Carries eight optical filters and brings any one into a light beam.

- Datum: the motor's mounting face, on the shaft's axis; mm.
- Shaft: 5 diameter, ending at 20. A plate and screw heads fill the space up to 10.5 at radius 14 and beyond; near the shaft the plate ends at 8.
- Beam: parallel to the axis at radius 18. It leaves a tube at 24 and enters fibres at 14.5, which need 3.7 of clear width.
- Filters come in holders 10.8 wide and 4.2 thick, their inner end a half circle about the filter's centre. They must go in and out from the rim while the wheel stays on its shaft.
- A flat spring star holds them, with M2 screws at (±4, ±4).
- A pin, 2.5 diameter, at radius 10 and midway between two places, marks the start.
- A deck lies 26.5 from the axis.
- 1,500 a year.

Holders that leave by the rim call for radial slots, open outwards. Eight slots 11 wide at radius 18 stand 13.8 apart at their centres, which leaves 2.8 of metal between them.

The disc is 43 across and 5 thick. The slots are 4 deep, so a 1 mm floor with a 5.5 opening supports each holder, and the 4.2 holder stands 0.2 proud for the spring to press.

A hub, 15 x 7, takes the shaft and a set screw. Its bore is blind, 11 deep, and its floor rests on the shaft's end. That alone fixes the disc between 16 and 21: 1.5 from the fibres and 3 from the tube.

Hub, rim and bore are turned in one chucking from aluminium, so they run true. Slots and holes are then milled, and the wheel is anodised black.

The part in CadQuery (millimetres):

```python
"""Filter wheel. The filters slide in from the rim. The floor of its bore seats on the end of the motor's shaft.

z = 0 is the hub's open end, 9 from the motor's mounting face; z points away from the motor.
"""

import math
import cadquery as cq

TIGHT = 0.02
FLAG_D = 2.5
SHAFT_D = 5
SHAFT_L = 20
WHEEL_AT, WHEEL_D, WHEEL_T, HUB_D, HUB_L = 9, 43, 5, 15, 7
FILTER_R = 18
FILTER_CLEAR = 5.5
PLACES = 8
SLOT_W = 11
SLOT_H = 4
FILTERS = [(FILTER_R * math.cos(a), FILTER_R * math.sin(a)) for a in (2 * math.pi * k / PLACES for k in range(PLACES))]
RETAINER_THREAD = 4.5
RETAINER_HOLES = [(x, y) for x in (-4, 4) for y in (-4, 4)]
WHEEL_FLAG = (-10 * math.cos(math.pi / PLACES), 10 * math.sin(math.pi / PLACES))
CORE = {2: 1.6, 2.5: 2.05, 3: 2.5}  # tap drills


def tapped(body, d, depth, at, plane):
    """Blind threads from the points at, down into the plane; the tap drill goes 1 deeper."""
    body = body.copyWorkplane(plane).pushPoints(at).hole(d, depth)
    return body.copyWorkplane(plane).pushPoints(at).hole(CORE[d], depth + 1)


face = HUB_L + WHEEL_T
top = cq.Workplane("XY", origin=(0, 0, face))

wheel = (
    cq.Workplane("XY")
    .circle(HUB_D / 2)
    .extrude(HUB_L)
    .copyWorkplane(cq.Workplane("XY", origin=(0, 0, HUB_L)))
    .circle(WHEEL_D / 2)
    .extrude(WHEEL_T)
)
wheel = wheel.cut(cq.Workplane("XY").circle(SHAFT_D / 2).extrude(SHAFT_L - WHEEL_AT))
wheel = wheel.copyWorkplane(top).pushPoints(FILTERS).hole(FILTER_CLEAR, WHEEL_T)
wheel = (
    wheel.copyWorkplane(top)
    .polarArray(FILTER_R + SLOT_W / 2, 0, 360, PLACES)
    .slot2D(2 * SLOT_W, SLOT_W)
    .cutBlind(-SLOT_H)
)
wheel = tapped(wheel, 2, RETAINER_THREAD, RETAINER_HOLES, top)
wheel = wheel.copyWorkplane(top).pushPoints([WHEEL_FLAG]).hole(FLAG_D - TIGHT, WHEEL_T)
wheel = wheel.cut(cq.Workplane("XZ").center(0, HUB_L / 2).circle(3 / 2).extrude(HUB_D))

result = wheel
```
